Each of a drone's four arms has a lamp that shines down through its bottom cover, and this small window closes the opening. The opening is 9 × 4 mm with 1.8 mm corners, in a cover 1.2 mm thick. Measured from the cover's outer face, the lamp's circuit board lies 5.2 mm further in, with its LED facing the opening. The window is fitted from the inside before the cover goes on the arm. It must be flush outside, because the arms fold close past each other, and it may not drop out in flight. At four per aircraft the need is 200,000 a year.

A flush window that can't fall outward needs a step. The lower part is 8.9 × 3.9 mm and 1.2 mm thick, so it fills the opening with 0.05 mm of play all round and ends level with the cover. Above it a flange of 10.8 × 5.8 mm, 1 mm thick, rests on the cover's inner face and gives the glue a ledge 0.9 mm wide. The whole piece is 2.2 mm high and leaves 3 mm below the circuit board for the LED.

It is moulded in clear polycarbonate. The mould parts at the step, with the flange in one half and the window in the other, so there are no undercuts. Both ends are alike, so it can't be fitted the wrong way round.

CAD program (build123d, mm):

```python
"""Arm lens."""

import math
from functools import cache
from build123d import *

WALL = 1.2
DRAFT = 1.0
ARM_LENS = (9, 4)


def tan(degrees):
    return math.tan(math.radians(degrees))


def rect(x0, x1, y0, y1):
    return [(x0, y0), (x1, y0), (x1, y1), (x0, y1)]


def corners(points, inset):
    """Each corner of a polygon whose sides have moved in by inset, with the ways in and out, and 1 if it is convex or -1."""
    flat = [Vector(p[0], p[1]) for p in points]
    turn = math.copysign(1, sum(a.cross(b).Z for a, b in zip(flat, flat[1:] + flat[:1])))
    for before, p, after in zip(flat[-1:] + flat, flat, flat[1:] + flat[:1]):
        a, b = (p - before).normalized(), (after - p).normalized()
        yield p + Vector(-a.Y - b.Y, a.X + b.X) * (turn * inset / (1 + a.dot(b))), a, b, math.copysign(1, turn * a.cross(b).Z)


def ring(points, z, inset=0.0, r=0.0):
    """A closed outline at height z. Corners have the radius r, or their own as a third number."""
    marks = []
    for given, (p, a, b, convex) in zip(points, corners(points, inset)):
        p, radius = p + Vector(0, 0, z), given[2] if len(given) > 2 else r
        if radius:
            radius, half = max(radius - convex * inset, 0.3), math.radians(a.get_angle(b)) / 2
            reach = radius * math.tan(half)
            marks.append((p - a * reach, p + (b - a).normalized() * radius * (1 / math.cos(half) - 1), p + b * reach))
        else:
            marks.append((p,))
    edges = []
    for mark, following in zip(marks, marks[1:] + marks[:1]):
        if len(mark) > 1:
            edges.append(Edge.make_three_point_arc(*mark))
        edges.append(Edge.make_line(mark[-1], following[0]))
    return Wire(edges)


def stack(*wires, on=Plane.XY):
    """A ruled loft through outlines."""
    return Solid.make_loft([on * wire for wire in wires], ruled=True)


def prism(points, z0, z1, inset=0.0, r=0.0, draft=DRAFT, on=Plane.XY):
    """An outline extruded from z0 to z1, narrowing by the draft as it goes."""
    return stack(ring(points, z0, inset, r), ring(points, z1, inset + abs(z1 - z0) * tan(draft), r), on=on)


def lens_outline():
    return rect(-ARM_LENS[0] / 2, ARM_LENS[0] / 2, -ARM_LENS[1] / 2, ARM_LENS[1] / 2)


@cache
def make_arm_lens():
    with BuildPart() as lens:
        add(prism(lens_outline(), 0, WALL, 0.05, 1.8, 0))
        add(prism(lens_outline(), WALL, WALL + 1, -0.9, 1.8, 0))
    return lens.part


result = make_arm_lens()
```
